A battery pack hangs under a toy quadcopter and slides out to the rear by hand; this piece guides it, latches it and holds the plug it meets. Heights are from the ground, X forward from the aircraft's middle. The floor above is at 15.5 mm, with bosses for 1.4 mm screws ending at 13.3 mm, at (2, ±16.6) and (26, 0). The pack, of ABS, is 24.8 mm wide at a height of 14.1 mm, with sides that lean in by 1° below that, and runs forward to X 18, its underside at 5.2 mm; behind X -6 it is 1.2 mm deeper. Each side has two notches 7 mm long and 1 mm deep, centred at X -20.5 and -0.5. The plug, 5.8 mm wide and 3.3 mm high, lies from X 12.6 to 22.3 with its top at 11.05 mm, and has 0.5 mm side grooves at X 19.9. Two ribs under the floor above reach down to its top and keep it from rising. A 13 g pack must stay in through crashes, yet free at under 30 N. Make 100,000 a year.

Guide, latch and plug holder can be one ABS moulding, so there is no spring to buy. The floor leaves 0.2 mm under the pack and the walls 0.36 mm at each side, and a ramp at the mouth leads it in. The pack's step stops against the floor's rear edge.

Each wall runs back as a latch finger, 16.3 mm from root to barb and 1.9 mm thick. The barb bites 0.8 mm, a strain of 1.5 × 1.9 × 0.8 / 16.3² = 0.86%, which ABS can take again and again. The barb's front face leans at 30°, so that a straight pull frees the pack. Each finger presses with about 5.2 N, and ABS rubs on ABS at about 0.6: the pull is 2 × 5.2 × (0.6 + 0.58) / (1 - 0.6 × 0.58) = 19 N, which leaves 11 N for the plug's own grip, still to be measured. On the same finger a face at 50° would need 2 × 5.2 × (0.6 + 1.19) / (1 - 0.6 × 1.19) = 65 N, 35 N over the limit even without the plug. The flat face is 0.8 / 0.58 = 1.4 mm long where it bites, so the barb's crest stands 1.65 mm behind the notch's front end and still drops in. The lead-in leans at 30° too, so the pack goes in about as easily as it comes out. A crash on the nose drives the pack against its stop, but one on the tail pulls at the latch, which then holds up to 19 / (0.013 × 9.81) = 149 times the pack's weight. Whether that is enough, drops on the tail must still show.

At the front a pocket takes the plug. Tongues enter its side grooves and carry the push and pull of each change. Two side flanges and a front bracket reach the three screws.

The model, in build123d:

```python
"""Battery bay."""

import math
from build123d import *

WALL = 1.0
DRAFT = 1.0
PIN_DRAFT = 0.7
SHUT_OFF = 4  # lean of the edges along which the halves of a mould shut on each other
CLEAR = 1.7
PACK_FRONT = 18
PACK_STEP = -6
PACK_W = 24.8
PACK_LOW = 5.2
PACK_NOTCHES = (-20.5, -0.5)
NOTCH_L = 7
CELL_BOARD_Z = 11.2
SOCKET_W = 5.8
SOCKET_H = 3.6
SOCKET_X = (10, 16.6)
SHROUD_L = 4.2
PLUG_H = 3.3
POLE_Z = CELL_BOARD_Z - SOCKET_H / 2
PLAY = 0.2
BAY_FLOOR, BAY_WALL, BAY_WINDOW = WALL, 1.9, (12, 9)
BAY_LOW = PACK_LOW - PLAY - BAY_FLOOR
BAY_TOP, BAY_HALF = 13.3, PACK_W / 2 + PLAY
BAY_MOUTH, LATCH_ROOT, BAY_END = PACK_STEP + PLAY, -2.4, 6.4
FLOOR_RAMP = (1.5, 0.7)
BAY_SCREWS, BRACKET_W = [(2, 16.6), (2, -16.6), (26, 0)], 5.2
PLUG_X, PLUG_L, PLUG_KEY = PACK_FRONT + 0.1, 4.2, 19.9
PLUG_TOP = POLE_Z + PLUG_H / 2
LATCH_X, LATCH_BITE, LATCH_HOLD, LATCH_LEAD = PACK_NOTCHES[0] + NOTCH_L / 2 - 1.65, 0.8, 30, 30  # ABS rubs on ABS at 0.6, so a steep hold would grip too hard
BARB_RISE = PLAY + 0.35 + LATCH_BITE  # from inside the finger
LATCH_TIP, LATCH_TIP_H = LATCH_X - 0.5 - BARB_RISE / math.tan(math.radians(LATCH_LEAD)), 3.7


def mirrored(half):
    """A closed outline from the corners of its +Y half."""
    return [*half, *((x, -y) for x, y in reversed(half))]


def slope(angle):
    return math.tan(math.radians(angle))


def drafted(plan, height, angle=DRAFT):
    """A plan drawn up (or down, for a negative height), its sides leaning in."""
    base = Plane((0, 0, plan.bounding_box().center().Z), z_dir=(0, 0, height))
    with BuildPart() as block:
        extrude(plan, abs(height), dir=base.z_dir)
        draft([f for f in block.faces() if abs(f.normal_at().Z) < 0.5], base, angle)
    return block.part


def web(corners, y, width):
    """A drafted rib along X at y; corners: its side view, of which the first lies at its root, where it has this width."""
    root, tip = corners[0][1], max((z for _, z in corners), key=lambda z: abs(z - corners[0][1]))
    with BuildPart() as rib:
        with BuildSketch(Plane.XZ.offset(-y)):
            Polygon(*corners, align=None)
        extrude(amount=width, both=True)
        with BuildSketch(Plane.XY.offset(root), mode=Mode.PRIVATE) as plan:
            with Locations((0, y)):
                Rectangle(200, width)
        add(drafted(plan.sketch, tip - root, PIN_DRAFT), mode=Mode.INTERSECT)
    return rib.part


def ramp(x, z, length, height):
    """The wedge that a lead-in takes off an edge which runs along Y at x, z; length and height point into the piece."""
    with BuildPart() as wedge:
        with BuildSketch(Plane.XZ):
            Polygon((x + 2 * length, z - height), (x - length, z + 2 * height), (x - length, z - height), align=None)
        extrude(amount=PACK_W, both=True)
    return wedge.part


def plug_plan(z, play=0):
    """The plug's body, with a grip groove in each side."""
    with BuildSketch() as plan:
        with Locations((PLUG_X + PLUG_L + play, 0)):
            Rectangle(PLUG_X + PLUG_L - SOCKET_X[1] + SHROUD_L - 0.2, SOCKET_W + 2 * play, align=(Align.MAX, Align.CENTER))
        with Locations((PLUG_KEY, 0)), GridLocations(0, SOCKET_W + 1, 1, 2):
            Rectangle(1.3 - 2 * play, 2 - 2 * play, mode=Mode.SUBTRACT)
    return plan.sketch.moved(Location((0, 0, z)))


def bay_underside(reach):
    """The bay's section seen from ahead: floor, outside of the wall, underside of the flange."""
    outer = BAY_HALF + BAY_WALL
    return [(outer, BAY_LOW), (outer + (BAY_TOP - WALL - BAY_LOW) * slope(DRAFT), BAY_TOP - WALL), (reach, BAY_TOP - WALL)]


def bay_side():
    """What lies inside the side view of wall and latch finger; both ends lean."""
    lean = slope(SHUT_OFF)
    with BuildPart() as side:
        with BuildSketch(Plane.XZ):
            Polygon((LATCH_TIP, BAY_LOW), (BAY_END, BAY_LOW), (BAY_END - (BAY_TOP - BAY_LOW) * lean, BAY_TOP), (LATCH_ROOT, BAY_TOP), (LATCH_ROOT, BAY_TOP - WALL),
                    (LATCH_TIP + LATCH_TIP_H * lean, BAY_LOW + LATCH_TIP_H), align=None)
        extrude(amount=50, both=True)
    return side.part


def bracket_section(x):
    """The front bracket seen from ahead; its sides lean."""
    height = BAY_TOP - BAY_LOW
    with BuildSketch(Plane((x, 0, BAY_LOW), x_dir=(0, 1, 0), z_dir=(1, 0, 0))) as section:
        Trapezoid(BRACKET_W + 2 * height * slope(SHUT_OFF), height, 90 - SHUT_OFF, align=(Align.CENTER, Align.MIN))
    return section.sketch


floor, back, reach = BAY_LOW + BAY_FLOOR, PLUG_X + PLUG_L + 0.1, BAY_SCREWS[0][1] + 2.2
inner, middle, half = BAY_HALF + (BAY_TOP - floor) * slope(DRAFT), (LATCH_ROOT + BAY_END) / 2, (BAY_END - LATCH_ROOT) / 2
with BuildPart() as side:
    with BuildSketch(Plane.YZ.offset(middle)):
        Polygon(*bay_underside(reach), (reach, BAY_TOP), (inner, BAY_TOP), (BAY_HALF - WALL * slope(DRAFT), BAY_LOW), align=None)
    extrude(amount=half, both=True)
    with BuildSketch(Plane.XY.offset(BAY_TOP)):
        with Locations((middle, reach)):
            Rectangle(4 * half, 2 * (reach - inner - BAY_WALL - 0.05))
        with Locations((middle, inner + BAY_WALL)):
            Trapezoid(2 * half, reach - inner - BAY_WALL - 0.1, 60, align=(Align.CENTER, Align.MIN), mode=Mode.SUBTRACT)
    extrude(amount=-WALL, mode=Mode.SUBTRACT)
    with BuildPart():  # latch finger
        with BuildSketch(Plane.YZ.offset(LATCH_ROOT)):
            Polygon(*bay_underside(reach)[:2], (inner - WALL * slope(DRAFT), BAY_TOP - WALL), (BAY_HALF - WALL * slope(DRAFT), BAY_LOW), align=None)
        extrude(amount=LATCH_TIP - LATCH_ROOT)
        with BuildSketch(Plane.XY.offset(BAY_LOW), mode=Mode.PRIVATE) as barb:
            root = BAY_HALF + 0.2
            Polygon((LATCH_TIP, root), (LATCH_X - 0.5, root - BARB_RISE), (LATCH_X, root - BARB_RISE), (LATCH_X + BARB_RISE / slope(LATCH_HOLD), root), align=None)
        add(drafted(barb.sketch, BAY_TOP - WALL - BAY_LOW, PIN_DRAFT))
    add(bay_side(), mode=Mode.INTERSECT)
with BuildPart() as bay:
    with BuildSketch(Plane.XY.offset(BAY_LOW)):
        slit, edge = BAY_HALF - 1.5, BAY_HALF + 0.5
        Polygon(*mirrored([(BAY_MOUTH, slit), (LATCH_ROOT, slit), (LATCH_ROOT, edge), (BAY_END, edge), (BAY_END, 8), (PLUG_X - 2, 4.6), (back + WALL, 4.6)])[::-1], align=None)
        with Locations((BAY_END - 2, 0)):
            RectangleRounded(*BAY_WINDOW, 3, mode=Mode.SUBTRACT)
    extrude(amount=BAY_FLOOR)
    add(ramp(BAY_MOUTH, floor, FLOOR_RAMP[0], -FLOOR_RAMP[1]), mode=Mode.SUBTRACT)
    add(side.part)
    add(mirror(side.part, Plane.XZ, mode=Mode.PRIVATE))
    with BuildSketch(Plane.XY.offset(floor), mode=Mode.PRIVATE) as pocket:
        with Locations((PLUG_X, 0)):
            Rectangle(back + WALL - PLUG_X, 9.2, align=(Align.MIN, Align.CENTER))
    add(drafted(pocket.sketch, PLUG_TOP - 0.2 - floor, PIN_DRAFT))
    with BuildPart():  # front bracket
        with BuildSketch(Plane.XZ):
            Polygon((back + 0.3, BAY_LOW), (back + WALL, BAY_LOW), (back + 1.3, BAY_TOP - WALL), (BAY_SCREWS[2][0] + 2.2, BAY_TOP - WALL), (BAY_SCREWS[2][0] + 2.2, BAY_TOP), (back + 0.4, BAY_TOP), align=None)
        extrude(amount=BRACKET_W, both=True)
        extrude(bracket_section(back), 10, mode=Mode.INTERSECT)
    add(drafted(plug_plan(PLUG_TOP, 0.14), floor - PLUG_TOP, PIN_DRAFT), mode=Mode.SUBTRACT)
    add(web([(PLUG_X + 0.1, floor), (back + 0.2, floor), (back + 0.2, PLUG_TOP - PLUG_H), (PLUG_X + 0.2, PLUG_TOP - PLUG_H)], 0, WALL))  # the plug lies on it
    with Locations(*((x, y, BAY_TOP) for x, y in BAY_SCREWS)):
        Hole(CLEAR / 2, WALL)

result = bay.part
```
